- Lowest member of a sheet folder's swinging leaf. It stiffens the leaf where it bends most.
- Heights are from the hinge axis, lengths from the machine's middle.
- Above it: an 18 x 20 mm edge bar on two stacked 50 x 50 x 4 mm tubes, 2,806 mm long. The lower one's underside is 121.5 mm down.
- Load: 13 kN, spread over 2,500 mm, presses down on the edge bar. Hinge arms 1,431 mm to each side carry the leaf.
- On its underside it takes the feet of a hand bow, from 1,056 to 1,129 mm out, bow struts at 342 mm, truss feet at 410 mm, a truss plate midway.
- Its rear face rests on two 30 mm square pads, 1,000 mm out and 148 mm down.
- Gauge sleeves pass 181.5 mm down.
- Operators lift the leaf by hand, so mass counts.
- 300 a year, for damp sites.

Depth is what stiffens the leaf. With this third 50 x 50 x 4 mm tube, its section goes from about 2.4 to 6.5 million mm⁴. The same stock as above keeps the faces flush for stitch welds. It is S235, sawn and powder coated.

The leaf needs that depth only in its middle part. The moment there is 6.5 x (1,431 - 625) = 5,200 N m. At 1,205 mm out it has dropped to 6.5 x 226 = 1,500 N m. The tube is therefore 2,410 mm long on its centre line, which saves about 2.2 kg against the full length.

Both ends are cut 60 degrees off square, long side up. The section fades out over 87 mm instead of ending in a step. The lower wall still reaches 1,162 mm out, 33 mm past the bow's feet.

The ends stay open, so the tube needs no vent hole for the coating oven.

The model, in build123d:

```python
"""Short leaf tube. x runs to the right from the left end of its centre line, 1,205 mm left of the machine's middle.
z points up from that line, which lies 146.5 mm below the hinge axis."""

from math import radians, tan
from build123d import *

LEAF_TUBE = (50, 50, 4, 6)
SHORT_TUBE_LENGTH, SHORT_TUBE_BEVEL = 2410, 60


def box_section(width, height, wall, radius):
    with BuildSketch() as section:
        RectangleRounded(width, height, radius)
        RectangleRounded(width - 2 * wall, height - 2 * wall, radius - wall, mode=Mode.SUBTRACT)
    return section.sketch


section = box_section(*LEAF_TUBE)
length = SHORT_TUBE_LENGTH
start = (0, -SHORT_TUBE_BEVEL)
end = (0, SHORT_TUBE_BEVEL)

spare = 100
with BuildPart() as stock:
    extrude(Plane.YZ.offset(-spare) * section, amount=length + 2 * spare)
    for x, (mitre, bevel), keep in ((0, start, Keep.TOP), (length, end, Keep.BOTTOM)):
        split(bisect_by=Plane((x, 0, 0), z_dir=(1, -tan(radians(mitre)), -tan(radians(bevel)))), keep=keep)

result = stock.part
```
